The measuring vessel of a bench titrator: 25 mL, read in 0.1 mL, right within 0.1 mL. It is overfilled from above, and must set its own zero when the feed turns to suction. Heights are from the bench.

- Socket: open at 285. Ribs 14.9 across centre the foot, and a conical seat narrows from 15 across at 251 to 12 at 248.8. Higher up, ribs 15.5 across grip a soft sleeve on the barrel.
- Outlet: pushes into a rubber hose, 5 bore, whose end reaches up to 243. The pinch point is at 221.
- Inlet: takes a plastic tube of 6 bore, end at 610, pushed on by hand.
- Nothing above 632, where the tube bends.
- Air must get in and out at the top; leave a few millilitres for overfilling.
- Dilute acids and alkalis, 5 to 40 °C. 5,000 a year.

Borosilicate 3.3 resists the titrants and can be worked on a glass lathe. I start from tube 15 mm outside with a bore of 11.2 mm: 98.5 mm² makes 25 mL 254 mm long, and each tick 1.02 mm.

A zero tube, 4.5 mm outside, is sealed into the head and ends at 548 mm, level with the top ring. Suction draws the surplus through it until its mouth is bare. The 2 mm vent is at 598 mm, which leaves 4 mL above zero.

The last ring falls at 294 mm, 9 mm clear of the socket. The foot narrows through a shoulder that sits on the seat, to an olive of 6.4 mm for the 5 mm hose. The top olive is 6.6 mm for the 6 mm tube.

A bore error of 0.05 mm would cost 0.2 mL, so each piece is gauged with water before its scale is printed. The marks are fired on; a cut would start a crack.

The part in CadQuery (millimetres):

```python
"""Burette. The mouth of the zero tube is level with the top ring of the scale."""

import math
import cadquery as cq

OLIVE_D, STEM_D, STEM_BORE = 6.5, 5.5, 3  # olives for a hose bore of 5
GLASS_D = 15
GLASS_BORE = 11.2
STEM_Z, FUNNEL_Z, BARREL_Z = 231, 244, 251
ZERO_Z, HEAD_Z, CROWN_Z, TOP_Z = 548, 601, 606, 626
SEAL_D, SEAL_H = 9.5, 3  # the bead where the zero tube is sealed in
ZERO_TUBE_D, ZERO_TUBE_BORE = 4.5, 2.8
TOP_STEM_D, TOP_OLIVE_D = 6.1, 6.6  # olive for a tube bore of 6
VENT_D = 2
VENT_Z = 598
MILLILITRES, TICKS_A_ML, TICK_W, TICK_DEPTH, TICK_ARC, HALF_TICK_ARC = 25, 10, 0.3, 0.05, 60, 120
TICK_PITCH = 1000 / TICKS_A_ML / (math.pi / 4 * GLASS_BORE**2)


def outline(points):
    """A closed sketch through (x, y) corners; a third number rounds that corner."""
    corners = [p[:2] for p in points]
    sketch = cq.Sketch().polygon(corners + corners[:1])
    for x, y, radius in (p for p in points if len(p) == 3):
        sketch = sketch.reset().vertices(cq.selectors.NearestToPointSelector((x, y, 0))).fillet(radius)
    return sketch.reset()


GLASS_OUTER = [(STEM_D / 2 - 0.4, STEM_Z), (OLIVE_D / 2, STEM_Z + 5, 2), (STEM_D / 2, STEM_Z + 8, 2), (STEM_D / 2, FUNNEL_Z, 3),
               (GLASS_D / 2, BARREL_Z, 2), (GLASS_D / 2, HEAD_Z + 2, 3), (SEAL_D / 2, CROWN_Z - 1, 1.5),
               (SEAL_D / 2, CROWN_Z + SEAL_H / 2, 1.5), (TOP_STEM_D / 2, CROWN_Z + SEAL_H, 1.5),
               (TOP_STEM_D / 2, TOP_Z - 9, 2), (TOP_OLIVE_D / 2, TOP_Z - 6, 2), (TOP_STEM_D / 2 - 0.4, TOP_Z)]
GLASS_INNER = [(STEM_BORE / 2, STEM_Z), (STEM_BORE / 2, FUNNEL_Z + 0.5, 4), (GLASS_BORE / 2, BARREL_Z + 0.5, 2), (GLASS_BORE / 2, HEAD_Z + 1, 2),
               (ZERO_TUBE_BORE / 2, CROWN_Z - 1), (ZERO_TUBE_BORE / 2, TOP_Z)]

glass = cq.Workplane("XZ").placeSketch(outline(GLASS_OUTER + GLASS_INNER[::-1])).revolve(360, (0, 0, 0), (0, 1, 0))
zero_tube = (
    cq.Workplane("XY", origin=(0, 0, ZERO_Z))
    .circle(ZERO_TUBE_D / 2)
    .circle(ZERO_TUBE_BORE / 2)
    .extrude(CROWN_Z - ZERO_Z)
)
vent = cq.Workplane("XZ", origin=(0, ZERO_TUBE_D, VENT_Z)).circle(VENT_D / 2).extrude(-GLASS_D)
burette = glass.union(zero_tube).cut(vent)

# scale: a ring at each millilitre, a long tick at each half, a short one at each tenth
# all are printed and fired on the unbroken glass, as a cut would start a crack; drawn as if engraved
ticks = []
for k in range(MILLILITRES * TICKS_A_ML + 1):
    arc = 360 if k % TICKS_A_ML == 0 else HALF_TICK_ARC if 2 * k % TICKS_A_ML == 0 else TICK_ARC
    tick = (
        cq.Workplane("XZ")
        .moveTo(GLASS_D / 2, 0)
        .rect(2 * TICK_DEPTH, TICK_W)
        .revolve(arc, (0, 0, 0), (0, 1, 0))
        .rotate((0, 0, 0), (0, 0, 1), -90 - arc / 2)
        .translate((0, 0, ZERO_Z - k * TICK_PITCH))
    )
    ticks.append(tick.val())
burette = burette.cut(cq.Workplane(obj=cq.Compound.makeCompound(ticks)))

result = burette
```
